- A stiff ply at the driven end of a tiny flexure linkage. One lies on each face of a 0.075 mm film, which bends just beyond the ply's front edge.
- Datum: that front edge, where the free film begins.
- In front: after a 0.25 mm film gap, the next link's plies, 1.8 mm wide and 0.07 mm thick, on the same two faces.
- On one outer face: a flat push rod, whose end is 1.2 mm wide and lies 0.25 mm behind the datum. The fitter must be able to shift it 0.25 mm either way before it is fixed.
- The rod passes up to 0.7 N, reversing at 330 Hz. Keep the shear in its joint under 1.5 MPa at the nominal setting.
- The linkage passes through a window 3.3 mm wide.
- 80 a year.

Length follows from the rod. A lap of 0.5 mm under a 1.2 mm wide rod shears at 0.7 / (0.5 × 1.2) = 1.2 MPa, inside the limit. Add 0.25 mm in front of it for the forward adjustment, and the leaf is 0.75 mm long.

Its width is 1.8 mm, the same as the next link, so the film bends along one straight line and is clamped over its whole width. That also clears the 3.3 mm window.

The material is phenolic laminate, 0.07 mm thick, stiff beside the film and light. Being level with the next link's plies, it can be laser-cut with them in one card, laid on the film over pins and pressed. A plain rectangle is enough.

The model, in FreeCAD:

```python
"""Main input leaf. x runs forward, and the front edge, the datum, lies at x = -1.225."""

import FreeCAD as App
import Part
from FreeCAD import Vector

PLY = 0.07
MAIN_COUPLER = 1.1
INPUT_LEAF = 0.75
INPUT_FLEXURE = 0.25
MAIN_WIDTH = 1.8
INPUT_END = -MAIN_COUPLER - INPUT_FLEXURE / 2
INPUT_START = INPUT_END - INPUT_LEAF
start = INPUT_START
end = INPUT_END
width = MAIN_WIDTH
thickness = PLY

result = Part.makeBox(end - start, width, thickness, Vector(start, -width / 2, 0))
Part.show(result)
```
